The lid of a robot's sheet steel hull is screwed down on a foam gasket, and this piece gives the hull's open top a flat rim to seal and screw against; we need 100 a year, for wet and greasy use at IP66. The hull measures 250 x 170 mm outside, with walls 2 mm thick, 3 mm at the front, and the piece is welded onto their top edges. From the hull's middle, the lid's six M4 screws stand at 0 and 95.5 mm to front and rear, 72 mm to each side; a circuit board 120 mm wide must pass down through the piece, and so must a drive under the lid that reaches 60 mm to the left, 105 mm forward and 60 mm back.

Thin wall edges can neither hold a thread nor seat foam, so the hull gets a flat ring of its own outline, 250 x 170 mm, laser cut from mild steel that welds to the walls.

It is 4 mm thick, which gives the M4 screws nearly six turns of thread without nuts or inserts inside the hull. The threads are tapped after welding, so heat and spatter don't spoil them.

The opening is 236 x 132 mm. Its width passes the 120 mm board with 6 mm on each side, and the lid's drive, which reaches 60 mm to the left, with the same 6 mm. The rim left for the foam is 19 mm wide along the sides, where all the screws are, and 7 mm at the ends. Corners of 5 mm radius keep the gasket's inner edge free of sharp notches.

The part in FreeCAD (millimetres):

```python
"""Top frame."""

import FreeCAD as App
import Part
from FreeCAD import Vector

DECK_SCREWS = [(x, y) for x in (-95.5, 0, 95.5) for y in (-72, 72)]
HULL_L = 250
HULL_W = 170
FRAME_T, OPENING_L, OPENING_W, OPENING_R = 4, 236, 132, 5


def rounded_plate(length, width, radius):
    plate = Part.makeBox(length, width, FRAME_T, Vector(-length / 2, -width / 2, 0))
    corners = [e for e in plate.Edges if abs(e.CenterOfMass.z - FRAME_T / 2) < 1e-6]
    return plate.makeFillet(radius, corners)


def hull_rim(hole_d):
    rim = rounded_plate(HULL_L, HULL_W, 1)
    opening = rounded_plate(OPENING_L, OPENING_W, OPENING_R)
    holes = [Part.makeCylinder(hole_d / 2, FRAME_T, Vector(x, y, 0)) for x, y in DECK_SCREWS]
    return rim.cut([opening] + holes)


top = hull_rim(4)

result = top
Part.show(result)
```
